When a satellite's dome is lifted off, two aerial leads must part. This piece holds their couplers on the platform.

Take the couplers' flange plane as x = 0, facing outward, and the platform as z = 0.

- Couplers: two, axes level, 28 mm up and 18 mm apart. Each has a 6.35 mm threaded body reaching 11 mm behind the flange, and an 8 mm hexagon nut 2 mm thick.
- Platform: two M3 threaded inserts 12 mm behind the flange plane, 18 mm apart, in line with the couplers.
- A circuit board's edge lies 21 mm to one side of the pair's middle.
- Spanner-tight nuts; launch at 15 g on two couplers of 5 g and their lead ends.
- Vacuum, and as light as is practical.
- Annual need: two.

The loads are tiny: 10 g of couplers at 15 g is about 1.5 N. What matters is that the bracket doesn't twist under a spanner. A bent angle in 1.9 mm 5052-H32 does that, and this alloy takes a bend radius equal to its thickness.

The foot is 18 mm long and the upright 36 mm high. The part is 34 mm wide, so it stays 4 mm clear of the circuit board. Both pairs of holes are cut in the flat: 6.5 mm for the couplers and 3.4 mm for the M3 screws.

The foot points backward, under the couplers' tails, which leaves the outward side free for hands and plugs. The price is an order of work. The tails end almost above the foot screws, so the bracket must be screwed down before the couplers go in.

The model, in build123d:

```python
"""Coupler bracket."""

from collections import namedtuple
from build123d import *

COUPLER_PITCH = 18
COUPLER_Z = 28
COUPLER_FOOT = 18
COUPLER_W = 34
COUPLER_T = 1.9
PITCH = {2: 0.4, 3: 0.5, 4: 0.7, 5: 0.8, 6: 1, 8: 1.25, 10: 1.5, 12: 1.75}
CLEAR = {2: 2.4, 3: 3.4, 4: 4.5, 5: 5.5, 6: 6.6, 8: 9, 10: 11}
COUPLER = (6.35, 8, 2, 9, 11)  # SMA: thread, across flats, thickness of flange and nut, ends in front of and behind the flange's face
BASE = (Align.CENTER, Align.CENTER, Align.MIN)
X = Vector(1, 0, 0)
Z = Vector(0, 0, 1)
Bore = namedtuple("Bore", "at along d depth kind chamfer", defaults=["drill", 0])


def cut_bores(bores, lead=1.5):
    for d, depth, kind, size in dict.fromkeys(b[2:] for b in bores):
        mouths = [Plane(Vector(b.at) - Vector(b.along).normalized() * lead, z_dir=b.along) for b in bores if b[2:] == (d, depth, kind, size)]
        with Locations(*mouths):
            Cylinder(d / 2, lead + depth, align=BASE, mode=Mode.SUBTRACT)
            if kind == "blind":
                Cylinder((d - PITCH[d]) / 2, lead + depth + 3 * PITCH[d], align=BASE, mode=Mode.SUBTRACT)
            if size:
                with Locations((0, 0, lead - size)):
                    Cone(d / 2 + 2 * size, d / 2 - size, 3 * size, align=BASE, mode=Mode.SUBTRACT)


def point(frame, at):
    return (frame * Pos(at)).position


def way(frame, along):
    return point(frame, along) - frame.position


def moved(frame, bores):
    return [b._replace(at=point(frame, b.at), along=way(frame, b.along)) for b in bores]


def left_of(a, b):
    run = (Vector(b) - Vector(a)).normalized()
    return Vector(-run.Y, run.X)


def shifted(line, by):
    """A polyline moved to its left; by: one distance, or one for each leg."""
    by = by if isinstance(by, list) else [by] * (len(line) - 1)
    normals = [left_of(a, b) for a, b in zip(line, line[1:])]
    out = [Vector(line[0]) + normals[0] * by[0]]
    for corner, n, m, p, q in zip(line[1:], normals, normals[1:], by, by[1:]):
        out.append(Vector(corner) + Vector(p * m.Y - q * n.Y, q * n.X - p * m.X) / (n.X * m.Y - n.Y * m.X))
    return out + [Vector(line[-1]) + normals[-1] * by[-1]]


def rounded(corners, radii=None):
    """A sketch from its corners; radii: {number of a corner: radius}."""
    corners = [Vector(c) for c in corners]
    area = sum(a.cross(b).Z for a, b in zip(corners, corners[1:] + corners[:1]))
    with BuildSketch(mode=Mode.PRIVATE) as sketch:
        Polygon(*(corners if area > 0 else corners[::-1]), align=None)
        for k, radius in (radii or {}).items():
            fillet(sketch.vertices().sort_by_distance(corners[k])[0], radius)
    return sketch.sketch


def sheet_section(line, t, r):
    """The section of a sheet that lies to the left of a polyline and bends with the inside radius r."""
    line, n, radii = [Vector(p) for p in line], len(line), {}
    for k in range(1, n - 1):
        turns_left = (line[k] - line[k - 1]).cross(line[k + 1] - line[k]).Z > 0
        radii[k], radii[2 * n - 1 - k] = (r + t, r) if turns_left else (r, r + t)
    return rounded(line + shifted(line, t)[::-1], radii)


def down(frame, spots, d, depth, kind="drill", z=0.0):
    return moved(frame, [Bore((x, y, z), -Z, d, depth, kind) for x, y in spots])


COUPLER_LINE = [(-COUPLER_FOOT, 0), (0, 0), (0, COUPLER_Z + 8)]
COUPLER_BORES = [Bore((0, s * COUPLER_PITCH / 2, COUPLER_Z), -X, COUPLER[0] + 0.15, COUPLER_T) for s in (-1, 1)]
COUPLER_FOOT_BORES = down(Pos(), [(6 - COUPLER_FOOT, s * COUPLER_PITCH / 2) for s in (-1, 1)], CLEAR[3], COUPLER_T, z=COUPLER_T)

with BuildPart() as bracket:
    extrude(Plane.XZ * sheet_section(COUPLER_LINE, COUPLER_T, COUPLER_T), COUPLER_W / 2, both=True)
    cut_bores(COUPLER_BORES + COUPLER_FOOT_BORES)

result = bracket.part
```
